At the elbow of a balanced microscope arm, this piece joins the long arm tube to its pivot and to a balancing rod. With x from the elbow axis toward the arm's tip and z along the axis (mm), it turns on two 68 × 15 bearings at z 102 to 117 and 198.5 to 213.5. A 76.2 mm tube enters at (134, 105), z = 140, rising 15 degrees. It is bonded in, and 30 mm inside the mouth it has a 4.2 mm hole on each side, along z, for a locking screw's point. The rod's 12 mm shoulder screw, with an M10 thread, bears at (−265, −12) on z = 95. Round the axis a beam's face lies at z = 98 and a guard at z = 214.5. A fixed 12 mm stop pin runs at radius 48 from 67 to 130 degrees, with its end at z = 200.5. Cables enter from below, near x = −140, and go on into the tube. The tip carries 35 kg at x = 1,075; the rod's line passes 156 mm from the axis at worst. Production is 200 a year.

The piece is a hollow knuckle with three interfaces far apart and cables through its middle. Sand casting in A356 with a core makes that in one piece, where milling would leave no way for the cables.

The rod pulls with up to 35 × 9.81 × 1,075 / 156 = 2,370 N. Its screw's shoulder stands in a bored seat 14.5 mm deep, so the thread only clamps. The tube brings 35 × 9.81 × 0.941 = 323 N m into a socket bored 70 mm deep, with a wall of nearly 7 mm. Two M6 threads take screws that lock the tube.

The body is 80 mm deep, with walls of 7 mm in its two faces and along its top, and of 12 to 15 mm along the underside. Its hub runs from z = 99.5 to 213.5, which clears the beam by 1.5 mm and the guard by 1. A lobe on the hub holds the stop's slot, with room for a 13 mm buffer beyond each end of the pin's travel. A window 80 mm long in the underside lets the cables in.

CAD program (CadQuery, mm):

```python
"""Tail."""

import math
import cadquery as cq

ARCH_ANGLE = 173.5
TAIL, LEVER_ANGLE = 265, -9  # elbow to the balancing rod's screw, and that line's angle in the assembled stand
ARCH_Y = 140
LIFT = (-46, 16)
DRAFT = 1.5  # on castings


def polar(r, angle, about=(0, 0)):
    return about[0] + r * math.cos(math.radians(angle)), about[1] + r * math.sin(math.radians(angle))


def belt(*wheels):
    """The outline round circles (x, y, r), anticlockwise; a negative r is a hollow."""
    spans = []
    for a, b in zip(wheels, wheels[1:] + wheels[:1]):
        out = math.degrees(math.atan2(b[1] - a[1], b[0] - a[0]) - math.acos((a[2] - b[2]) / math.dist(a[:2], b[:2])))
        spans.append((polar(a[2], out, a), polar(b[2], out, b), out))
    outline = cq.Workplane("XY").moveTo(*spans[-1][1])
    for wheel, before, after in zip(wheels, spans[-1:] + spans[:-1], spans):
        sweep = (after[2] - before[2]) % 360 - 360 * (wheel[2] < 0)
        outline = outline.threePointArc(polar(wheel[2], before[2] + sweep / 2, wheel), after[0]).lineTo(*after[1])
    return outline.close().val()


def slab(x0, x1, y0, y1, r):
    return belt((x0 + r, y0 + r, r), (x1 - r, y0 + r, r), (x1 - r, y1 - r, r), (x0 + r, y1 - r, r))


def disc(r, at=(0, 0)):
    return cq.Wire.makeCircle(r, cq.Vector(at[0], at[1], 0), cq.Vector(0, 0, 1))


def arc_slot(r, start, end, width):
    middle, half = (start + end) / 2, width / 2
    return (
        cq.Workplane("XY")
        .moveTo(*polar(r + half, start))
        .threePointArc(polar(r + half, middle), polar(r + half, end))
        .threePointArc(polar(half, end + 90, polar(r, end)), polar(r - half, end))
        .threePointArc(polar(r - half, middle), polar(r - half, start))
        .threePointArc(polar(half, start - 90, polar(r, start)), polar(r + half, start))
        .close()
        .val()
    )


STOP_PIN, BUFFER_D, BUFFER_L = 12, 13, 14  # the arm's stop pins land on polyurethane plugs


def buffer_angles(r, limits):
    past = 2 * math.degrees(math.asin((STOP_PIN + BUFFER_D) / 4 / r))
    return min(limits) - past, max(limits) + past


def buffered_slot(r, limits):
    """A stop pin's slot, with room for a buffer in each end."""
    return arc_slot(r, *buffer_angles(r, limits), BUFFER_D)


def prism(outline, z0, z1, draft=0, edge=0):
    """The outline at z0, drawn to z1; it narrows by the draft, and its far edge is rounded."""
    body = cq.Workplane(obj=outline).toPending().extrude(abs(z1 - z0), taper=draft)
    if edge:
        body = body.faces(">Z").edges().fillet(edge)
    if z1 < z0:
        body = body.mirror("XY")
    return body.translate((0, 0, z0))


def both_ways(outline, z0, parting, z1, edge=0, draft=DRAFT):
    """Drafted away from the parting on both sides."""
    return prism(outline, parting, z0, draft, edge).union(prism(outline, parting, z1, draft, edge))


def turned(outside, plane="XZ"):
    """A revolve through (diameter, z) points that rise in z, about the plane's y axis."""
    section = [(0, outside[0][1]), *[(d / 2, z) for d, z in outside], (0, outside[-1][1])]
    return cq.Workplane(plane).polyline(section).close().revolve(360, (0, 0, 0), (0, 1, 0))


LEAD_IN = 0.5
RING_FIT = 0.02

B7008 = (40, 68, 15)
PIN_D, PIN_THREAD, PIN_PITCH, PIN_TAP_DRILL = 12, 10, 1.5, 8.5
PIN_THREAD_L = 16
PIN_SUNK = 14  # how far the rod pin's shoulder stands in its link

UPRIGHT_FACE = 98
ELBOW_SPACER = 4
ELBOW_NUT = 213.5
ARCH_STOP_R = 48
ARCH_STOPS = [ARCH_ANGLE - 90 - a for a in LIFT]
ROD_FACE = 95
ARCH_D = 76.2
ARCH_BEND = 15
SOCKET_DEPTH = 70
SOCKET_D = 90
SOCKET_SCREW = 6
TAIL_MOUTH = (134, 105)
TAIL_SOCKET = cq.Plane((*TAIL_MOUTH, ARCH_Y), (0, 0, 1), (*polar(1, ARCH_BEND + 90), 0))  # y out of the mouth, x along the pivots
TAIL_PIN = polar(TAIL, ARCH_ANGLE - LEVER_ANGLE)
TAIL_WHEELS, TAIL_Z = ((*TAIL_PIN, 29), (0, 4, 47), (74, 94, 41), (-145, 56, 36)), (100, ARCH_Y, 180)
TAIL_WINDOW = (-178, -98)  # where the cables enter from below


def tail_hub():
    """Round the elbow's bearing, with a lobe for the stop's slot."""
    first, last = buffer_angles(ARCH_STOP_R, ARCH_STOPS)
    return belt((0, 0, 46), *[(*polar(ARCH_STOP_R, first + (last - first) * k / 3), 15) for k in range(4)])


def tail_blank():
    return (
        both_ways(belt(*TAIL_WHEELS), *TAIL_Z, edge=12, draft=3)
        .union(turned([(60, -135), (SOCKET_D, -SOCKET_DEPTH - 6), (SOCKET_D, 0)], TAIL_SOCKET))
        .union(prism(tail_hub(), ARCH_Y, ELBOW_NUT, 1))
        .union(prism(disc(46), ARCH_Y, TAIL_Z[0] - 0.5, 1))
        .union(prism(disc(15, TAIL_PIN), ARCH_Y - 20, ROD_FACE, 2))
    )


def tail_core():
    inside = belt((-215, 0, 26), (-70, -12, 18), (-62, 40, -14), (20, 62, 13), (50, 93.5, 30), (-145, 56, 29))
    return both_ways(inside, TAIL_Z[0] + 7, ARCH_Y, TAIL_Z[2] - 7, 8, 3).union(
        both_ways(slab(*TAIL_WINDOW, -85, 10, 6), ARCH_Y - 20, ARCH_Y, ARCH_Y + 20, 5)
    )


def hub_bore():
    """A bearing seat at each end, N7 for the outer rings."""
    ring = B7008[1] - RING_FIT
    bottom, top = TAIL_Z[0] - 0.5, ELBOW_NUT
    lower, upper = UPRIGHT_FACE + ELBOW_SPACER + B7008[2], ELBOW_NUT - B7008[2]
    return turned([
        (ring + 2 * LEAD_IN, bottom), (ring, bottom + LEAD_IN), (ring, lower),
        (58, lower), (58, upper),
        (ring, upper), (ring, top - LEAD_IN), (ring + 2 * LEAD_IN, top),
    ])


def pin_hole():
    """The shoulder carries shear and bending in a bored seat; the thread under it only clamps."""
    seat_end = ROD_FACE + PIN_SUNK + 0.5
    thread_end = ROD_FACE + PIN_SUNK + PIN_THREAD_L + 2 * PIN_PITCH
    return turned([
        (PIN_D + 2 * LEAD_IN, ROD_FACE), (PIN_D, ROD_FACE + LEAD_IN), (PIN_D, seat_end),
        (PIN_THREAD, seat_end), (PIN_THREAD, thread_end),
        (PIN_TAP_DRILL, thread_end), (PIN_TAP_DRILL, TAIL_Z[2] + 1),
    ], cq.Plane.named("XZ", (*TAIL_PIN, 0)))


def socket_bore():
    """The cored hollow, and the arch's bored seat with a lead-in."""
    bore = ARCH_D + 0.15
    return turned([
        (44, -120), (ARCH_D - 6, -SOCKET_DEPTH - 2), (ARCH_D - 6, -SOCKET_DEPTH),
        (bore, -SOCKET_DEPTH), (bore, -LEAD_IN), (bore + 2 * LEAD_IN, 0),
    ], TAIL_SOCKET)


def socket_screws():
    """Through both walls of the socket."""
    reach = SOCKET_D / 2 + 1
    return prism(disc(SOCKET_SCREW / 2, polar(-30, ARCH_BEND, TAIL_MOUTH)), ARCH_Y - reach, ARCH_Y + reach)


result = (
    tail_blank()
    .cut(tail_core())
    .cut(socket_bore())
    .cut(hub_bore())
    .cut(pin_hole())
    .cut(prism(buffered_slot(ARCH_STOP_R, ARCH_STOPS), ELBOW_NUT, ELBOW_NUT - BUFFER_L))
    .cut(socket_screws())
)
```
